An O-ring, 7 x 2, seals a high voltage ceramic in a vacuum gauge. Air pressure, 0.1 MPa, pushes it toward the vacuum in the middle, and something has to hold it in place from inside.

Datum is the floor of the O-ring's seat. A counterbore Ø7, 1.0 deep, is available below it, with a Ø5 hole continuing downward. The ceramic's underside lies 1.5 above the floor and must press on the rubber only. It has a Ø6.4 groove, 2.5 deep, whose outer wall should be shaded from metal vapour rising through the hole.

A Ø2 anode at 3.3 kV passes along the axis and needs 1.3 mm clear. The part is in high vacuum, is baked at 150 °C, and comes out by hand when the seal is renewed.

The part is a plain ring, turned and parted off from 304L, which is clean in vacuum and does not rust.

The outside is Ø6.95, a slip fit in the counterbore, so it lifts out without tools that could scratch the seat. The height is 2.2 mm: 1.0 sunk and 1.2 standing behind the rubber. That leaves 0.3 to the ceramic, so the clamping load stays on the O-ring.

The bore is Ø5, in line with the hole below. It keeps (5 - 2) / 2 = 1.5 mm from the anode and leaves a wall of about 1 mm. That wall lies right under the outer wall of the ceramic's groove and shades it from vapour that rises steeply. The shade is only partial: at the groove's top it ends at a slant of (3.2 - 2.5) / (1.5 + 2.5 - 1.0) = 0.23, or 13° off the axis, and flatter vapour can still land there. The groove's lower edge, close over the ring, is shaded best. A narrower bore hardly helps: Ø4.6, the least that leaves the anode its 1.3 mm, gives (3.2 - 2.3) / 3.0 = 0.30, or 17°. So most of the vapour must be stopped below the hole, by a disc on the anode that is wider than Ø5; the gauge has one of Ø5.2, in two halves. Some still gets past it, so look into the groove whenever the seal is renewed, and renew the ceramic if metal shows on the outer wall.

All four edges have 0.2 chamfers, so either end may go in first and no sharp edge meets the rubber.

The part in OpenSCAD (millimetres):

```openscad
// Centring ring. z = 0 is its lower end, 1.0 below the floor of the O-ring's seat.

$fn = 96;

SLIP = 0.05;  // play of centring seats, off the shaft
ANODE_HOLE = 5;
ORING_BORE = 7;
RING_H = 2.2;
RING_CHAMFER = 0.2;

// A ring on the axis from z = 0, with all four edges chamfered
module ring(d, hole, h, c) {
    ro = d / 2;
    ri = hole / 2;
    rotate_extrude()
        polygon([
            [ri + c, 0], [ro - c, 0], [ro, c], [ro, h - c],
            [ro - c, h], [ri + c, h], [ri, h - c], [ri, c]
        ]);
}

ring(ORING_BORE - SLIP, ANODE_HOLE, RING_H, RING_CHAMFER);
```
